In a robot's joint drive this plate closes the motor at the back and carries both the rotor's rear bearing and the brake. Take the brake's side as z = 0, with z into the motor. The motor housing, Ø102 with a Ø85.05 bore, ends at z = 3.5. A rear cover, Ø102 with an 81 mm bore, bears at z = 1. Eight M4 screws on a 94 mm circle, from 0° on, tie the stack together. The bearing is 25 × 32 × 4 and is pushed into the motor by a wave washer that needs a gap of 0.8 mm. The windings start at z = 5.5, between Ø65 and Ø81. Their lead, 4 mm thick, leaves about 36.5 mm from the axis at −24°. The brake is Ø68, gives 1.5 N m, and has three M3 screws on a 61 mm circle from 60° on. Each arm has two such drives, so 800 are needed a year.

Bearing, motor bore and cover must share one axis, which a turned part gives almost for nothing. I use 6061-T6, drilled and anodised, with the fits masked.

A spigot of 85.02 mm, 1.2 mm high, centres the plate in the motor housing. On the other side a step of 80.97 mm, 1 mm high, centres the cover. The flange between them is 2.5 mm thick, and the tie screws clamp it on both faces.

The plate is thinner than the bearing and its washer need, so a boss of 36 mm rises round the seat to z = 5.6, inside the ring of windings. The seat is 32.02 mm, so that the bearing can slide under the washer's push. A lip 0.8 mm thick carries the washer.

The brake's M3 threads go through 4.7 mm. 1.5 N m at 30.5 mm asks only 16 N of each. The lead gets a 5 mm hole.

CAD program (OpenSCAD, mm):

```openscad
// Brake seat 25. Its brake side, the brief's z = 0, lies at z = -38.3 here; z runs into the motor in both.

$fn = 192;
eps = 0.01;

SEAM = 0.3;
BOND = 0.02;
PLAY = 0.03;
GLUE = 0.05;
BALL_W = 4;
LIP_T = 0.8;
WASHER_T = 0.8;
SEAT_SPIGOT = 1.2;

body_d = 102;
body_pcd = 94;
body_count = 8;
body_clearance = 4.5;
motor_d = 85;
ball_d = 32;
brake_pcd = 61;
brake_screw = 3;
cover_d = 84;
lead_d = 4;
lead_r = 36.5;
lead_angle = -24;
COVER_WALL = 1.5;

seat_t = 3.5;
seat_z = -38.3;
motor_end = seat_z + seat_t;
seat_top = motor_end + SEAT_SPIGOT;
rear_ball_z = seat_z + LIP_T + WASHER_T;

pilot = cover_d - 2 * COVER_WALL - PLAY;
spigot = motor_d + GLUE - PLAY;
lip = ball_d - 3;
boss_top = rear_ball_z + BALL_W;

module half_section() {
    polygon([
        [lip / 2, seat_z],
        [pilot / 2 - SEAM, seat_z],
        [pilot / 2, seat_z + SEAM],
        [pilot / 2, seat_z + 1],
        [body_d / 2, seat_z + 1],
        [body_d / 2, motor_end],
        [spigot / 2, motor_end],
        [spigot / 2, seat_top - SEAM],
        [spigot / 2 - SEAM, seat_top],
        [ball_d / 2 + 2, seat_top],
        [ball_d / 2 + 2, boss_top],
        [(ball_d + BOND) / 2 + SEAM, boss_top],
        [(ball_d + BOND) / 2, boss_top - SEAM],
        [(ball_d + BOND) / 2, seat_z + LIP_T],
        [lip / 2, seat_z + LIP_T]
    ]);
}

module drill(r, angle, d) {
    rotate([0, 0, angle])
        translate([r, 0, seat_z - eps])
            cylinder(d = d, h = seat_top - seat_z + 2 * eps);
}

module brake_seat_holes() {
    // ties
    for (k = [0 : body_count - 1])
        drill(body_pcd / 2, 360 * k / body_count, body_clearance);

    // lead
    drill(lead_r, lead_angle, lead_d + 1);

    // brake
    for (k = [0 : 2])
        drill(brake_pcd / 2, 60 + 120 * k, brake_screw);
}

difference() {
    rotate_extrude() half_section();
    brake_seat_holes();
}
```
